The aft edge of a sheet-metal side cover on a workboat needs something to rest on and be screwed to. The support lies on a wide aluminium crossmember, between two fore-and-aft bearers of 25 mm height that are 250 mm apart, and the cover lies level across all three. One M6 screw comes down from above, 71.5 mm from the inboard bearer and 12.5 mm ahead of the end of those bearers. The cover's folded lip hangs 10 mm behind that end. The only load is a hand leaning on the cover, in salt spray. There are 50 to make each year.

Because the crossmember supports the piece along its whole length, strength decides little. Height and a thread decide the shape.

A 25 × 25 × 2 mm square tube in 6061-T6 comes level with the neighbouring bearers and is welded to the crossmember. Sawn to 250 mm, it closes the gap between the bearers. Its aft face is flush with their ends, so the cover's lip hangs free.

A 2 mm wall holds too little M6 thread, and a loose nut could not be reached inside the tube. One 9 mm hole, 71.5 mm from the inboard end, takes a flush rivet nut instead. The nut is 14 mm long and leaves 9 mm to the floor of the tube, enough for the end of the screw. Sawing and one drilled hole are all the work.

CAD program (CadQuery, mm):

```python
"""Aft bearer."""

import cadquery as cq

TUBE_R = 4
BEARER, BEARER_WALL = 25, 2
BEARER_IN_Y, BEARER_OUT_Y = 260, 535
AFT_SCREW_Y = 344
RIVET_NUT = {6: (9, 14), 8: (11, 16)}  # hole, length


def box_section(w, h, length, wall, radius=TUBE_R):
    outer = cq.Workplane("YZ").rect(w, h).extrude(length).edges("|X").fillet(radius)
    inner = (
        cq.Workplane("YZ")
        .rect(w - 2 * wall, h - 2 * wall)
        .extrude(length)
        .edges("|X")
        .fillet(radius - wall)
    )
    return outer.cut(inner)


AFT_BEARER_L = BEARER_OUT_Y - BEARER_IN_Y - BEARER
screw_x = AFT_SCREW_Y - (BEARER_IN_Y + BEARER / 2)

result = (
    box_section(BEARER, BEARER, AFT_BEARER_L, BEARER_WALL)
    .copyWorkplane(cq.Workplane("XY", origin=(screw_x, 0, BEARER / 2)))
    .circle(RIVET_NUT[6][0] / 2)
    .cutBlind(-(BEARER_WALL + 1))
)
```
